- Gives a lip seal its running surface where a robot's forearm turns in an oil-filled gear case, and passes clamping force to a bearing pair.
- Slides over a steel hub of 70.005 mm and turns with it.
- Datum: the bearing's inner ring face at 0. The forearm's machined face closes on the other end at 14 mm.
- The hub goes on 4 mm into a recess in the forearm, and is drawn to its floor by screws.
- Lip seal 80 × 100 × 10 mm, from 2 to 12 mm.
- Oil must not creep out along the hub.
- Up to 60 rpm, both ways, for years.
- 150 a year.

A lip wears soft steel and follows any spiral left by turning. So the ring is turned from C45 tube, induction hardened on the land and ground by plunging to Ra 0.4, which leaves no lead. Its outside is 80 mm to suit the seal, and the wall is 5 mm.

The length is nominally 14 mm. The hub's end bottoms in the forearm, so the ring's length decides how hard the inner rings are pinched. It is matched at assembly to set the bearing preload.

The bore is 70.04 mm, a slide fit, so oil could pass under the ring. At the forearm's end the bore opens to 72.4 mm for a depth of 2.2 mm. There a 1.5 mm O-ring cord sits in a 1.2 mm gap, squeezed by 20%, and the forearm's face closes the groove. The outside edges and the bore's edge at 0 have 0.5 mm chamfers. So has the groove's mouth: sharp at 72.4 mm, it would nick the O-ring, which is 73 mm across, as it is pushed in. The chamfer opens it to 73.4 mm and leaves 1.7 mm of the groove straight, where the cord keeps its squeeze.

The lip seal is pushed on over the end at 14 mm. The chamfer there leads in from only 79 mm, where a lip for 80 mm wants about 75.5 mm, so the lip could catch and fold. A chamfer down to 75.5 mm would leave only 1 mm of the ring's end face to pass the clamping force. So the seal goes on over a thin fitting sleeve, which slips over the ring, tapers to 75 mm in front of it and is drawn off afterwards.

CAD program (OpenSCAD, mm):

```openscad
// Seal ring.

$fn = 180;

LEAD = 0.5;  // lead-in chamfers
ROLL_HUB = 70;
ROLL_BEARINGS = [142, 174];
// the roll seal runs on a hardened and ground ring, with an O-ring under it
SEAL_RING_D = 80;
SEAL_RING_PLAY = 0.04;
HUB_CORD = 1.5;
FORE_BACK = 204;

SEAL_RING_LENGTH = FORE_BACK - ROLL_BEARINGS[1] - 16;
HUB_GROOVE = 2.2;

module collar() {  // its length, matched at assembly, sets the preload of the bearing pair
    bore = (ROLL_HUB + SEAL_RING_PLAY) / 2;
    outside = SEAL_RING_D / 2;
    groove = (ROLL_HUB + 1.6 * HUB_CORD) / 2;

    rotate_extrude()
        polygon([
            [bore + LEAD, 0],
            [outside - LEAD, 0],
            [outside, LEAD],
            [outside, SEAL_RING_LENGTH - LEAD],
            [outside - LEAD, SEAL_RING_LENGTH],
            [groove + LEAD, SEAL_RING_LENGTH],  // its chamfer leads the O-ring in
            [groove, SEAL_RING_LENGTH - LEAD],
            [groove, SEAL_RING_LENGTH - HUB_GROOVE],
            [bore, SEAL_RING_LENGTH - HUB_GROOVE],
            [bore, LEAD]
        ]);
}

collar();
```
